We need the seat for the front round guide of a router's table. Measure from the guide's near end, on its centre line. The guide is 2,870 mm long with a foot 60 mm wide. It lies in 3 mm of epoxy poured on your part. Its M6 screws stand in two rows 46 mm apart, eight per row at 400 mm pitch, the first at 35 mm; their tips end 12 mm below the guide's foot. A 45 mm square air cylinder stands directly on your part at -40 mm and another at 2,910 mm, each with two M5 screws at 17 mm either way on a diagonal, reaching 9 mm down. Below is a welded steel box beam, 101.6 mm wide with 6.35 mm walls, from -276 to 2,946 mm. It is made in two lengths, and its hollow holds vacuum, so no screw may pierce it. The load is about 1.5 kN downward. 250 a year.

The part has to give threads above a wall that must stay airtight. I use a flat S235 bar, 63.5 x 12.7 mm, welded to the beam. The screws reach 9 mm into it, which is 1.5 diameters for M6, and stop 3.7 mm short of the beam. The holes run the bar's full depth. The drill's point goes up to 1.5 mm further, into the beam's 6.35 mm wall, and leaves 4.8 mm of it whole, so the drill needs a depth stop.

The width leaves 1.75 mm of epoxy beside each edge of the guide's foot. The length is 3,010 mm, so both cylinders stand fully on the bar, and one piece bridges the joint between the two beams.

The bar is sawn from stock and needs no milling, because the epoxy makes the true surface. Its 16 M6 and four M5 holes are drilled in line after welding and stress relief; drilled earlier, they would move with the weld.

The part in build123d (millimetres):

```python
"""Front guide pad.

x runs across the guide, y along it, z up. The near end of the guide's centre line is at x = -346.2, y = 830; the bar's top is at z = 715.
"""

import copy
from build123d import *

UP = (0, 0, 1)
CUT = Mode.SUBTRACT
BOTH = (-1, 1)
T13 = 12.7
INCH = 25.4
CAP = "ISO4762"
BEDDING = 3
BAR_Z = 785
ROUND_RISE = 37
ROUND_Z = BAR_Z - 30
TABLE_PAD_Z = ROUND_Z - ROUND_RISE - BEDDING
PAD_W = 2.5 * INCH
ROUND_YS, TABLE_YS = (830, 3700), (760, 3770)
BEAM_X = -397
BEAM_W = 4 * INCH
ROUND_XS = (BEAM_X + BEAM_W / 2, 585)
FENCE_YS = (790, 3740)


def frame(origin, z=UP, x=None):
    return Plane(origin, x_dir=x, z_dir=z).location if x else Plane(origin, z_dir=z).location


def grid(xs, ys, zs):
    return [(x, y, z) for x in xs for y in ys for z in zs]


def about(middle, half):
    return (middle - half, middle + half)


def spaced(first, last, count):
    return [first + (last - first) * k / (count - 1) for k in range(count)]


BED = Location()
ROUNDS = [Pos(x, 0, ROUND_Z) for x in ROUND_XS]
LIFTS = [Pos(x, y, TABLE_PAD_Z) for y in FENCE_YS for x in ROUND_XS]


class Screws:
    """Like screws: the points where their heads bear, in each of the frames, the way out, and how deep they lie behind an access hole."""

    sets = []

    def __init__(self, name, d, length, out, points, *frames, kind=CAP, deep=0):
        self.name, self.d, self.length, self.kind, self.deep, self.frames = name, d, length, kind, deep, frames or (BED,)
        self.own = [frame(p, out) for p in points]
        self.places = [f * p for f in self.frames for p in self.own]
        self.enter()

    def enter(self):
        """Sets of one name are numbered on from each other."""
        before = sum(len(other.places) for other in self.sets if other.name == self.name)
        self.copies = [f"{self.name}-{before + k + 1}" for k in range(len(self.places))]
        self.sets.append(self)

    def only(self, *indices):
        """Those in some of the frames."""
        some = copy.copy(self)
        some.places = [self.frames[k] * p for k in indices for p in self.own]
        return some

    def seen(self, origin=None):
        """The places about the origin of a piece: their own frame's, if none is given."""
        return self.own if origin is None else [origin.inverse() * p for p in self.places]


ROUND_SCREWS = Screws("Round guide screw", 6, 20, UP, grid(about(0, 23), spaced(ROUND_YS[0] + 35, ROUND_YS[1] - 35, 8), [8 - ROUND_RISE]), *ROUNDS)
LIFT_SCREWS = Screws("Side stop cylinder screw", 5, 75, UP, [(s * 17, s * 17, 66) for s in BOTH], *LIFTS)


def block(xs, ys, zs, mode=Mode.ADD):
    with Locations((sum(xs) / 2, sum(ys) / 2, sum(zs) / 2)):
        Box(abs(xs[1] - xs[0]), abs(ys[1] - ys[0]), abs(zs[1] - zs[0]), mode=mode)


def sink(places, d, depth):
    with Locations(*places):
        Cylinder(d / 2, depth, align=(Align.CENTER, Align.CENTER, Align.MAX), mode=CUT)


def tap(screws, origin=None, past=20):
    """Tapped through holes, at the major diameter."""
    sink([p * Pos(0, 0, 3) for p in screws.seen(origin)], screws.d, screws.length + past + 3)


with BuildPart() as p:
    block(about(ROUND_XS[0], PAD_W / 2), TABLE_YS, (TABLE_PAD_Z - T13, TABLE_PAD_Z))
    tap(ROUND_SCREWS, BED)
    tap(LIFT_SCREWS, BED)

result = p.part
```
